We need the piece that hangs a hip motor under the pelvis plate of a 75 kg walking robot. Two per robot, one each side, 100 a year.

Datum: the robot's middle plane (x), the hip axis plane (y) and the plate's underside (z).

- **Motor:** 108 mm diameter. Its rear face is centred at x 31.7, z -65.6, and its axis slopes 25° down and outward. The face has a 24 mm pilot 2 mm high, eight M6 threads on a 62 mm circle, and a 5 mm dowel on the upper side of that circle. The leg's cables enter the motor through a 14 mm hole in the pilot, so leave the way to it open.
- **Plate:** 8 mm thick, with M6 clearance holes at x 66, y ±27 and at x 76, y 0.
- **Cover shells:** one in front and one behind, each held by an M4 screw at x 55, z -6, on faces 76 mm apart.
- **Room:** stay on your own side of the middle plane.

Loads are 450 N m about the motor axis and 1.5 kN upward at x 95. Indoor use.

The motor face is tilted and the plate is level, so the piece is a bent bracket: a 12 mm arm square to the motor axis and a 10 mm flange under the plate. I mill it from a 7075 block. A hundred a year with possible changes doesn't justify a forging die.

The motor torque bends the arm in its own plane: 450,000 / (12 x 76² / 6) = 39 MPa. The upward load acts about 54 mm outboard of the arm's section just above the motor's screws and adds 81,000 / (76 x 12² / 6) = 44 MPa. An 8.5 mm radius fills the inner corner. The motor's barrel clears the flange by 6.6 mm.

The plate's screws go into M6 threads through the full flange, and the shells' M4 threads enter its front and rear edges. The piece is symmetric front to back, so turned half round it serves the other hip. The arm ends 6.5 mm short of the middle plane.

CAD program (CadQuery, mm):

```python
"""Hip hanger. Holds a hip pitch module at its cant under the pelvis plate

x = 0 is the robot's middle plane, as in the brief, but the hip axis plane is y = -5 and the plate's underside z = 1058. The front is toward -y.
"""

import math
import cadquery as cq


def sin(degrees):
    return math.sin(math.radians(degrees))


def cos(degrees):
    return math.cos(math.radians(degrees))


PITCH = {4: 0.7}
CLEAR = {6: 6.6}

# The hip pitch module
LENGTH, CIRCLE, SCREW, SCREWS, PILOT, DOWEL = 72, 62, 6, 8, 24, 5

HIP, CANT = cq.Vector(97, -5, 962), 25  # the hip pitch output; its axis slopes down and outward
HIP_AXIS, HIP_UP = cq.Vector(cos(CANT), 0, -sin(CANT)), cq.Vector(sin(CANT), 0, cos(CANT))
HANGER_T, HANGER_W, HANGER_TOP, HANGER_FLANGE, HANGER_END = 12, 76, 1058, 10, 84
HIP_REAR = cq.Plane(origin=HIP - HIP_AXIS * LENGTH, xDir=(0, -1, 0), normal=HIP_AXIS * -1)
HANGER_SCREWS = [(66, HIP.y - 27), (76, HIP.y), (66, HIP.y + 27)]
PELVIS_FIX_X, PELVIS_FIX_Z = 55, HANGER_TOP - 6


def hip_point(out, up):
    """(x, z) of a point along the hip pitch axis from its output, and above it."""
    p = HIP + HIP_AXIS * out + HIP_UP * up
    return p.x, p.z


def hip_level(out, z):
    """(x, z) where the plane square to the hip pitch axis, out from its output, reaches height z."""
    return hip_point(out, (z - HIP.z - HIP_AXIS.z * out) / HIP_UP.z)


def tapped_hole(d, depth):
    """A blind thread down along -y; its core is drilled two pitches deeper."""
    core, end = (d - PITCH[d]) / 2, -depth - 2 * PITCH[d]
    return (
        cq.Workplane("XY")
        .polyline([(0, 0), (d / 2, 0), (d / 2, -depth), (core, -depth), (core, end), (0, end - 0.6 * core)])
        .close()
        .revolve(360, (0, 0, 0), (0, 1, 0))
    )


face, back, under = -LENGTH, -LENGTH - HANGER_T, HANGER_TOP - HANGER_FLANGE
corners = [  # (x, z), radius
    (hip_point(face, -38), 1),
    (hip_level(face, under), 8.5),
    ((HANGER_END, under), 1),
    ((HANGER_END, HANGER_TOP), 1),
    (hip_level(back, HANGER_TOP), 2),
    (hip_point(back, -38), 5),
]
hanger = (
    cq.Workplane("XZ", origin=(0, HIP.y + HANGER_W / 2, 0))
    .polyline([point for point, _ in corners])
    .close()
    .extrude(HANGER_W)
)
for (x, z), radius in corners:
    hanger = hanger.edges(cq.selectors.NearestToPointSelector((x, HIP.y, z))).fillet(radius)

# Pilot bore, dowel hole and screw circle
module_face = (
    cq.Workplane(HIP_REAR)
    .circle(PILOT / 2)
    .moveTo(0, CIRCLE / 2)
    .circle((DOWEL + 0.1) / 2)
    .polarArray(CIRCLE / 2, 90 + 180 / SCREWS, 360, SCREWS)
    .circle(CLEAR[SCREW] / 2)
    .extrude(HANGER_T)
)
hanger = hanger.cut(module_face)

# Threads for the screws through the pelvis plate
plate_threads = (
    cq.Workplane("XY", origin=(0, 0, HANGER_TOP))
    .pushPoints(HANGER_SCREWS)
    .circle(6 / 2)
    .extrude(-HANGER_FLANGE)
)
hanger = hanger.cut(plate_threads)

# Threads for the pelvis shells, front and back
shell_thread = tapped_hole(4, 7).translate((PELVIS_FIX_X, HIP.y + HANGER_W / 2, PELVIS_FIX_Z))
hanger = hanger.cut(shell_thread).cut(shell_thread.mirror("XZ", (0, HIP.y, 0)))

result = hanger
```
